Each handle of a door gripper has one of these, 24 a year, tying its upper and lower support tubes together and carrying a button box. The two 25 mm tubes lie flat against its inner face, with their axes 356 mm apart. At each tube a 5 mm gusset is welded to the inner face too, and reaches 52 mm from the tube's axis toward the other tube. Counting from the lower tube's axis, the box's side wall sits against the outer face with M5 nuts at 68 and 193 mm. Horizontal 8 mm plates, whose inner faces are also 356 mm apart, hold a grip whose axis is 104.5 mm out from the upright's middle. An operator may lean on that grip with 300 N. The inner face is within reach of hands and should have no fastener standing out between the tubes. It works in humid air.

The piece is a straight strap, so I cut it from 6 mm 304 plate, 35 mm wide and 356 mm long. That length lets the grip's two plates sit on its ends, and the tubes then touch it right at the corners, where all the forces meet.

Leaning on the grip makes 300 × 104.5 = 31 N m, shared by the upper and lower plates. Even if the upright took all of its share in its weak direction, that is 15.7 N m on 210 mm³, or 75 MPa.

The box hangs on two M5 countersunk screws, put in from the inner face. The 6 mm plate is thick enough to sink their heads fully, so they can't catch a hand. The holes are on the centreline, clear of the welds toward the ends.

CAD program (CadQuery, mm):

```python
"""Upright. Heights run along y, with the lower tube's axis at y = -268; the inner face is at z = 6."""

import cadquery as cq

pad_t = 6
clearance = {3: 3.4, 4: 4.5, 5: 5.5, 6: 6.6, 8: 9, 10: 11}
sink_d = {3: 6.72, 5: 11.2, 8: 17.92}  # ISO 10642 heads
handle_top = 88
handle_bottom = -268
upright_w = 35
upright_t = pad_t
grip_length = handle_top - handle_bottom
box_mount_zs = (-200, -75)

upright = (
    cq.Workplane("XY")
    .center(0, (handle_top + handle_bottom) / 2)
    .rect(upright_w, grip_length)
    .extrude(upright_t)
    .faces(">Z")
    .workplane(origin=(0, 0, upright_t))
    .pushPoints([(0, z) for z in box_mount_zs])
    .cskHole(clearance[5], sink_d[5], 90)
)

result = upright
```
